- Keeps a sprung ball in the side of a socket drive square, so that sockets stay on. Datum: the flat of the square, depth inward.
- Hole in the square: 4.0 mm wide to 2 mm deep, then 3.1 mm. The square is already hardened to 48 HRC, and the shop cannot stake it.
- Ball: 3 mm, pushed outward with 10 N, or 15 N when a socket presses it flush. It should stand about 0.6 mm proud and move freely.
- Sockets slide over the flat, so nothing else may stand above it.
- Hand assembly, after spring and ball are in.
- 50,000 a year, in oil and damp.

The hard square cannot be formed over the ball, so a separate soft ring does the holding. It is turned and drilled from free-cutting steel 11SMnPb30, then blackened.

The ring is 2 mm long, flush with the flat when pressed home, and 4.1 mm outside, which gives 0.1 mm of grip in the 4 mm hole. A chamfer 0.3 mm long starts it straight.

Inside, a 3.3 mm bore clears the ball by 0.3 mm, because the press fit closes the ring and the ball must still slide. At the outer end a lip 0.2 mm thick narrows the bore to a 2.7 mm mouth. The 3 mm ball stops there, 0.65 mm proud as drawn. Pressing in closes the mouth too; we estimate 0.43 mm at the least, to be checked on samples.

CAD program (CadQuery, mm):

```python
"""Ball retainer. Origin on its inner end."""

from math import radians, tan
import cadquery as cq

LEAD_ANGLE = 30
RETAINER_D, RETAINER_L, RETAINER_GRIP = 4, 2, 0.1
BALL_MOUTH_D, BALL_LIP, RETAINER_LEAD_IN = 2.7, 0.2, 0.3  # its mouth, its lip and its nose
RETAINER_BORE_D = 3.3  # leaves the ball free after the press fit has closed it
DRILL_POINT = 118


def flare(length):
    return length * tan(radians(LEAD_ANGLE))


def point(d):
    """Length of a drill's point."""
    return d / 2 / tan(radians(DRILL_POINT / 2))


RETAINER_BORE_L = RETAINER_L - BALL_LIP - point(RETAINER_BORE_D - BALL_MOUTH_D)

outer = (RETAINER_D + RETAINER_GRIP) / 2
retainer = (
    cq.Workplane("XZ")
    .polyline([
        (RETAINER_BORE_D / 2, 0),
        (outer - flare(RETAINER_LEAD_IN), 0),
        (outer, RETAINER_LEAD_IN),
        (outer, RETAINER_L),
        (BALL_MOUTH_D / 2, RETAINER_L),
        (BALL_MOUTH_D / 2, RETAINER_L - BALL_LIP),
        (RETAINER_BORE_D / 2, RETAINER_BORE_L),
    ])
    .close()
    .revolve(360, (0, 0, 0), (0, 1, 0))
)

result = retainer
```
